- Front half of a toy robot's helmet-shaped head. It is the first thing a buyer sees and should add weight.
- Datum: middle of the head's seam plane; x sideways, y backward, z up.
- Rear shell: its rim is 38 mm wide and 46 mm high. Four 2 mm screws, 8 mm long, come from behind at (±11.8, 17.5) and (±11.2, -18.4). Their heads sit at y = 2.8, and the rear shell has 3.6 mm locating seats, 1 mm deep, round them.
- Window unit: 33.8 × 19.5 mm, centred at z = 5.2, held from inside by two 6 mm screws at x = 0, z = 17.3 and -8, on faces at y = -4.5.
- Neck: half the socket for a 7 mm ball and its soft cup, centred at z = -20. The mouth opens 57.5° from straight down.
- Ear caps: tabs 2 mm thick and 9 mm high lie across the seam at z = 3.
- The whole face must sense a finger, read through the lower window screw.
- 200,000 a year; 1 m drops.

Sensing through a screw calls for a conducting face, and the head wants weight. Die-cast zinc gives both, and at this volume it carries its tool. The outside is tumbled and painted.

Walls are 0.9 mm. Everything inside draws straight back through the open seam: the half socket, the notches for the ears and six bosses with cored, tapering pilots 1.85 mm at the mouth. Four of the bosses carry 3.3 mm spigots that stand 1 mm over the seam and locate the rear shell. The rim itself stands 0.1 mm back, so the spigots seat first.

The screws reach 5.2 mm past the seam, and the pilots run to 6 mm. Webs tie the upper bosses to the crown and the lower ones to the jaw, so a drop doesn't load them as free posts. The two small snouts at the chin are styling.

The part in CadQuery (millimetres):

```python
"""Face shell."""

import math
import cadquery as cq

DRAFT, BOSS_DRAFT, ROUNDNESS = 1.5, 1.2, 0.15
ZINC_WALL = 0.9
SEAM = 0.1  # each rim stands back by this, so that the spigots seat first and the screws load the joints
PLAY = 0.1
LONG_SCREW, SHORT_SCREW = 8, 6
ZINC_PILOT_D = 1.85  # at its mouth; it tapers to 1.7
BOSS_D = 4.1
SPIGOT_D, SPIGOT_H = 3.4, 1  # locates one shell in the other
BALL_D = 7
CUP = [(4.55, -0.2), (4.5, 1.7), (3.5, 3.4), (1.9, 4.5), (0, 4.55)]  # the friction cup's outside: radius, height over the ball's centre
CUP_LIP = (3.9, -0.7)  # two lips reach past the ball's middle and snap over it
CUP_NOTCH_HALF = 2.2
CUP_FLAT = 4.35
POCKET_LEAD, MOUTH_BEVEL = 0.25, 4  # a chamfer round each pocket; degrees by which a mouth's edge clears the stem's root
SOCKET_HALF = 5.8  # the block round a cup
HEAD = (23.1, 22.1, 26.3, -23.7, -4, 22.3, 3.1, (2.35, 1.9, 5.7, 2.6))  # half, front, back, bottom, waist, top, across, corners
HEAD_SIDE, SIDE_WALL = 19, 1.2  # the flat under each ear cap
NECK_DROP, NECK_MOUTH = 20, 57.5  # the ball's centre, and the mouth's half angle
NECK_RIBS, NECK_FLOOR = (1.6, 4.1), -0.3  # x of the ribs behind the cup's lands; the floor that they stand on, from the ball's centre
HEAD_SCREWS = [(s * x, z) for x, z in ((11.8, 17.5), (11.2, -18.4)) for s in (1, -1)]
CROWN_TIE_W, CROWN_TIE_LEAN = 3.8, 30  # a web joins each top boss to the crown, square to its wall
SNOUT_X, SNOUT_Z, SNOUT_FRONT, SNOUT_W, SNOUT_H = 7.7, -20.2, -18.7, 7.4, 4.6
VISOR_HALF, VISOR_TOP, VISOR_BOTTOM, VISOR_SAG, VISOR_ARCH, VISOR_R = 17, 15.1, -4.6, 2.5, 1.1, 3.8
REFLECTOR_BACK = -2.5
REFLECTOR_SCREWS = (17.3, -8)
REFLECTOR_LUG_T = 2
EAR_TAB_W = 9
EAR_TAB_T = 2
EAR_PEG_X = 16
EAR_PEG_Z = 3
X, Y, Z = cq.Vector(1, 0, 0), cq.Vector(0, 1, 0), cq.Vector(0, 0, 1)
SIDES = (1, -1)


def tan(degrees):
    return math.tan(math.radians(degrees))


def polar(radius, degrees):
    return radius * math.cos(math.radians(degrees)), radius * math.sin(math.radians(degrees))


def quarter(fullness):
    """A quarter of an oval of size 1, from (1, 0) to (0, 1). A share of a true circle gives its flats their draft."""
    ways = [polar(1, k / 2) for k in range(181)]
    return [(c * (r := ROUNDNESS + (1 - ROUNDNESS) / (abs(c) ** fullness + s ** fullness) ** (1 / fullness)), s * r) for c, s in ways]


def evenly(points, count):
    """count + 1 points at even steps along a line of points."""
    points = [cq.Vector(p) for p in points]
    run = [0]
    for a, b in zip(points, points[1:]):
        run.append(run[-1] + (b - a).Length)
    spots, i = [points[0]], 0
    for k in range(1, count):
        s = run[-1] * k / count
        while run[i + 1] <= s:
            i += 1
        spots.append(points[i] + (points[i + 1] - points[i]) * ((s - run[i]) / (run[i + 1] - run[i])))
    return [*spots, points[-1]]


def oval(a0, a, a1, b0, b, b1, corners):
    """Points round an outline that runs from a0 to a1 and from b0 to b1, and is widest at a and b."""
    reaches = ((a1 - a, b1 - b, 1), (a0 - a, b1 - b, -1), (a0 - a, b0 - b, 1), (a1 - a, b0 - b, -1))
    fine = [(a + da * u, b + db * v) for (da, db, way), n in zip(reaches, corners) for u, v in quarter(n)[::way][1:]]
    start = len(fine) * 7 // 8
    return evenly(fine[start:] + fine[:start + 1], 36)[:-1]


def lofted(sections):
    wires = [
        cq.Wire.assembleEdges([cq.Edge.makeSpline([cq.Vector(*p) for p in points], periodic=True, parameters=list(range(len(points) + 1)))])
        for points in sections
    ]
    return cq.Workplane(obj=cq.Solid.makeLoft(wires))


def pebble(body, grow=0.0):
    """The surface of a pebble, or one so far outside or inside it."""
    half, front, back, bottom, waist, top, across, corners = body
    outline = oval(-front - grow, 0, back + grow, bottom - grow, waist, top + grow, corners)
    side = [(x, size) for x, size in quarter(across) if size > 0.12]
    stations = evenly([(-x, size) for x, size in side] + side[::-1][1:], 16)
    return lofted([[(s.x * (half + grow), p.x * s.y, waist + (p.y - waist) * s.y) for p in outline] for s in stations])


def facing(at, along):
    """The plane through a point, square to a direction. Its x runs with x, or with y when it faces along x."""
    along = cq.Vector(along).normalized()
    across = Y if abs(along.x) > 0.9 else X
    return cq.Plane(at, across - along * across.dot(along), along)


def placed(body, plane, turn=0):
    """A body moved from the XY plane to another, and turned about its normal."""
    spot = cq.Location(plane) * cq.Location((0, 0, 0), (0, 0, 1), turn)
    return cq.Workplane(obj=body.val().moved(spot))


def pin(at, along, d, length, flare=-DRAFT):
    """A drafted pin or hole, d across where it starts."""
    cone = cq.Solid.makeCone(d / 2, d / 2 + length * tan(flare), length)
    return placed(cq.Workplane(obj=cone), facing(at, along))


def bar(at, along, width, height, length, r=0.4, flare=-DRAFT):
    """A drafted bar or pocket with round corners, width by height where it starts."""
    grow = 2 * length * tan(flare)
    start = cq.Sketch().rect(width, height).vertices().fillet(r)
    end = cq.Sketch().rect(width + grow, height + grow).vertices().fillet(r)
    body = cq.Workplane().placeSketch(start, end.moved(cq.Location((0, 0, length)))).loft(ruled=True)
    return placed(body, facing(at, along))


def prism(plane, corners, length, flare):
    """A prism with sharp corners that widens from its plane."""
    start = cq.Wire.makePolygon([cq.Vector(*p) for p in corners], close=True)
    end = start.offset2D(length * tan(flare), "intersection")[0].moved(cq.Location((0, 0, length)))
    return placed(cq.Workplane(obj=cq.Solid.makeLoft([start, end], True)), plane)


def turned(at, along, profile):
    """A body of revolution through points of radius and height, closed along its axis."""
    ends = [(0, p[1]) for p in (profile[-1], profile[0]) if p[0]]
    body = cq.Workplane("XZ").polyline([*profile, *ends]).close().revolve(360, (0, 0, 0), (0, 1, 0))
    return placed(body, facing(at, along), 40)


def beyond(along, level):
    """All that lies past a level along a direction."""
    return cq.Workplane(facing(along * level, along)).rect(300, 300).extrude(150)


def slab(half, draft=1):
    """All between two sides, half from the middle at the seam and drafted away from it."""
    far = half - 40 * tan(draft)
    corners = [(half, 0), (far, 40), (-far, 40), (-half, 0), (-far, -40), (far, -40)]
    return cq.Workplane("XY", origin=(0, 0, -50)).polyline(corners).close().extrude(150)


def cup_flats(half):
    corners = [(half + 0.02, -2), (half - 0.05, 5), (0.05 - half, 5), (-half - 0.02, -2)]
    return cq.Workplane("YZ", origin=(-6, 0, 0)).polyline(corners).close().extrude(12)


def socket(at, way, seat):
    """The pocket for a cup, chamfered in the shell on that side of the seam, and a cone on which the ball bears so many degrees from its stem."""
    (rim, low), lip, key = CUP[0], CUP_LIP[1] - 0.05, CUP_NOTCH_HALF - PLAY
    cosine, sine = polar(1, seat)
    pocket = turned((0, 0, 0), Z, [(2, lip - 0.05), (CUP_LIP[0], lip), (rim, low - 0.05), *CUP[1:]])
    pocket = pocket.intersect(cup_flats(CUP_FLAT))
    for s in SIDES:
        start = cq.Plane((0, s, 0), X * s, -Y * s)
        pocket = pocket.cut(prism(start, [(-key, -3), (key, -3), (key, low - 0.1), (-key, low - 0.1)], 7, 0.7))
    pocket = pocket.union(turned((0, 0, 0), Z, [((BALL_D / 2 + 0.01 + z * cosine) / sine, z) for z in (-3, 0)]))
    half = [(r - 0.2, z) for r, z in CUP[:3]] + [(CUP[3][0] - 0.1, CUP[3][1] - 0.2)]
    half[0] = (rim - 0.2, low + 0.3)
    start = cq.Plane((0, way * (SEAM + POCKET_LEAD + 0.2), 0), X * way, -Y * way)
    pocket = pocket.union(prism(start, half + [(-r, z) for r, z in half[::-1]], POCKET_LEAD + 0.25, 45))
    return pocket.translate(at)


def mouth_wall(half_angle, far):
    """One wall of the opening in which a stem swings, along the opening and across it. Its edge is bevelled, so that the stop lies further out."""
    return [polar(2, half_angle + MOUTH_BEVEL), polar(BALL_D / 2, half_angle + MOUTH_BEVEL), polar(BALL_D / 2 + 0.5, half_angle), polar(far, half_angle)]


def mouth(at, along, half_angle):
    """The cone in which a stem swings; its wall is the joint's stop."""
    return turned(at, along, [(r, z) for z, r in mouth_wall(half_angle, 9)])


def boss(at, along):
    """A screw boss that runs from the seam to the wall; its spigot stands over the seam, in the other shell."""
    at = cq.Vector(at)
    return (
        pin(at + along * SEAM, along, BOSS_D, 30, BOSS_DRAFT)
        .union(pin(at - along * SPIGOT_H, along, SPIGOT_D - PLAY, 2 * SPIGOT_H, DRAFT))
        .cut(pin(at - along * SPIGOT_H, along, ZINC_PILOT_D, LONG_SCREW - 1, -0.7))
    )


def helmet(grow=0.0):
    """The head's outside, with a flat for each ear cap."""
    return pebble(HEAD, grow).intersect(slab(HEAD_SIDE + max(grow, -SIDE_WALL)))


def visor(inset, draft=1):
    """The visor's outline, so far in from the frame's edge, drawn through the face with draft."""
    outlines = []
    for y in (-0.5, -30):
        less = inset - (y + 16) * tan(draft)
        half, top, bottom = VISOR_HALF - less, VISOR_TOP - less, VISOR_BOTTOM + less
        low, high = bottom + VISOR_SAG * (half / VISOR_HALF) ** 2, top - VISOR_ARCH * (half / VISOR_HALF) ** 2
        outline = (
            cq.Workplane("XZ", origin=(0, y, 0))
            .moveTo(-half, low)
            .lineTo(-half, high)
            .threePointArc((0, top), (half, high))
            .lineTo(half, low)
            .threePointArc((0, bottom), (-half, low))
            .close()
        )
        face = cq.Face.makeFromWires(outline.val())
        outlines.append(face.fillet2D(VISOR_R - less, face.Vertices()).outerWire())
    return cq.Workplane(obj=cq.Solid.makeLoft(outlines, True))


def neck_block(along):
    """A floor with the ball's seat, and on it two ribs and a roof that hold half of the neck's cup."""
    floor, seam = NECK_FLOOR - NECK_DROP, along.y * SEAM
    return (
        bar((0, seam, floor - 3), along, 2 * SOCKET_HALF, 6, 28, flare=0.6)
        .union(bar((0, seam, -NECK_DROP), along, 2 * NECK_RIBS[1], 2 * SOCKET_HALF, 28, flare=0.6))
        .cut(bar((0, 0, floor + 2.2), along, 2 * NECK_RIBS[0], 4.2, 29, flare=-0.6))
    )


def head_seam(way):
    """What the two head shells share along their seam: the neck's socket and mouth, and a notch for each ear's tab."""
    notches = [bar((s * (EAR_PEG_X + 1), 0, EAR_PEG_Z), X * s, EAR_TAB_T + 2 * PLAY, EAR_TAB_W + 2 * PLAY, 5, r=0.1, flare=0) for s in SIDES]
    return [socket((0, 0, -NECK_DROP), way, NECK_MOUTH + MOUTH_BEVEL + 2), mouth((0, 0, -NECK_DROP), -Z, NECK_MOUTH), *notches]


def crown_tie(x, z):
    """The web between a top boss and the crown; it keeps clear of the pilot hole."""
    web = bar((0, BOSS_D / 2, 0), Z, CROWN_TIE_W, BOSS_D, 22, flare=BOSS_DRAFT).cut(pin((0, 0, 0), Z, SPIGOT_D, 22))
    return placed(web, facing((x, -SEAM, z), -Y), -math.copysign(CROWN_TIE_LEAN, x))


def face_skin():
    skin = helmet()
    for s in SIDES:
        skin = skin.union(bar((s * SNOUT_X, SNOUT_FRONT, SNOUT_Z), Y, SNOUT_W, SNOUT_H, 8, r=2, flare=1))
    return skin


def face_room():
    lug = REFLECTOR_BACK - REFLECTOR_LUG_T
    room = helmet(-ZINC_WALL).union(visor(0)).union(beyond(Y, -SEAM)).cut(neck_block(-Y))
    for x, z in HEAD_SCREWS:
        room = room.cut(boss((x, 0, z), -Y))
    for x, z in HEAD_SCREWS:
        if z < 0:
            room = room.cut(bar((x, -0.6, z - 3.6), -Y, 3, 4.4, 22, flare=BOSS_DRAFT))  # ties the low bosses to the jaw
        else:
            room = room.cut(crown_tie(x, z))
    for z in REFLECTOR_SCREWS:
        room = room.cut(pin((0, lug, z), -Y, BOSS_D, 22, 0.6))
    for z in REFLECTOR_SCREWS:
        room = room.union(pin((0, lug + 0.1, z), -Y, ZINC_PILOT_D, SHORT_SCREW - 0.6, -0.7))
    for cutter in head_seam(-1):
        room = room.union(cutter)
    return room


skin = face_skin()
room = face_room()

result = skin.cut(room)
```
